Four a year: a cover for the joint where a rover's rocker arm meets its pivot. It sheds dust and must look like creased gold foil. It carries no load and turns with the joint.

Datum is the hub's back face, with z pointing outward. The hub is an octagon 100 mm long and 88 mm wide, and ends at z = 60. The 40 mm square arm runs through it lengthwise, between z = 14 and 54, and leaves at both ends. On the outer face are four screw heads, 10.5 mm across and 3.3 mm high, at ±22 mm lengthwise and ±31 mm across. Behind the hub is a turning flange, 90 mm in diameter and 10 mm thick; a fixed housing begins at z = −16.

The cover goes on from outside with the arm in place, and must come off again for the screws.

A creased shell with no load, at four a year, suits printing in nylon powder: no mould, no draft, and every facet is free. PA12 with a 2 mm wall is stiff enough to handle, and metallic paint gives the gold.

The body is built of flat triangles, 28 round each band, which catch light as creased foil does. It is about 122 × 114 mm at its widest, before the creases, so hub and flange fit inside.

A slot 42 mm wide, open toward the back, lets the cover drop over the 40 mm arm with 1 mm on each side. The slot ends at z = 55, 1 mm above the arm.

The rim stops at z = −12. It hides the flange along both sides and stays 4 mm off the fixed housing. At both ends the slot stays open behind the arm, 42 mm wide and 26 mm high, so the flange shows there and dust can get in; a strip of gold tape across each opening must close it once the cover is on. Inside the top, a round pad of 36 mm diameter rests on the hub's face between the screw heads. It sets the height and gives a surface for double-sided tape, so the cover can be pulled off.

The part in build123d (millimetres):

```python
"""Hub wrap. z = 0 is the back of the rocker hub."""

import math
from build123d import *

WRAP_WALL = 2
ARM = 40
SADDLE_BACK = 14
SADDLE_COVER = 6
FOLDS = (0.9, 0.1, 0.6, 0, 1, 0.35, 0.75, 0.05, 0.5, 0.95, 0.2, 0.7, 0, 0.45, 0.85, 0.15, 0.55)
HUB_WRAP = [(-20, -58, 58, -54, 54, 2.6), (6, -61, 61, -57, 57, 2.6), (32, -60, 60, -56, 56, 2.6), (61, -58, 58, -54, 54, 2.7), (69, -44, 44, -44, 44, 3)]
UP, DOWN = (Align.CENTER, Align.CENTER, Align.MIN), (Align.CENTER, Align.CENTER, Align.MAX)


def folded(rings, count, fold, wall=0):
    """A closed body of flat facets through the rings, creased like wrapped film; with wall, the room inside it."""
    points = []
    for j, (z, x0, x1, y0, y1, full) in enumerate(rings):
        a, b = (x1 - x0) / 2, (y1 - y0) / 2
        for k in range(count):
            turn, crease = 2 * math.pi * (k + j % 2 / 2) / count, FOLDS[(k * 5 + j * 3) % len(FOLDS)]
            c, s = math.cos(turn), math.sin(turn)
            r, out = (abs(c) ** full + abs(s) ** full) ** (-1 / full), min(fold, a / 6) * crease
            lift = fold * (FOLDS[(k * 3 + j * 7) % len(FOLDS)] - 0.5) * (0 < j < len(rings) - 1)
            points.append(Vector(x0 + a + (a * r + out) * c, y0 + b + (b * r + out) * s, z + lift))
    facets = [list(range(count))[::-1], list(range(len(points) - count, len(points)))]
    for j in range(len(rings) - 1):
        for k in range(count):
            p, q = j * count + k, j * count + (k + 1) % count
            facets += [[p, q, q + count], [p, q + count, p + count]] if j % 2 else [[p, q, p + count], [q, q + count, p + count]]
    if wall:
        normals = [Vector() for _ in points]
        for facet in facets[2:]:
            normal = (points[facet[1]] - points[facet[0]]).cross(points[facet[2]] - points[facet[0]]).normalized()
            for i in facet:
                normals[i] += normal
        ends = {i: way for facet, way in zip(facets, (1, -1)) for i in facet}
        points = [p - Vector(n.X, n.Y, 0).normalized() * wall + Vector(0, 0, ends[i] * wall) if i in ends else p - n.normalized() * wall
                  for i, (p, n) in enumerate(zip(points, normals))]
    return Solid(Shell([Face(Wire.make_polygon([points[i] for i in facet])) for facet in facets]))


def wrap(rings, count, fold):
    return folded(rings, count, fold) - folded(rings, count, fold, WRAP_WALL)


top = SADDLE_BACK + ARM + SADDLE_COVER
with BuildPart() as cover:
    add(wrap(HUB_WRAP, 14, 5))
    split(bisect_by=Plane.XY.offset(-12))
    with Locations((0, 0, top)):
        Cylinder(18, HUB_WRAP[-1][0] - top - 1, align=UP)
    with Locations((0, 0, SADDLE_BACK + ARM + 1)):
        Box(160, ARM + 2, 80, align=DOWN, mode=Mode.SUBTRACT)

result = cover.part
```
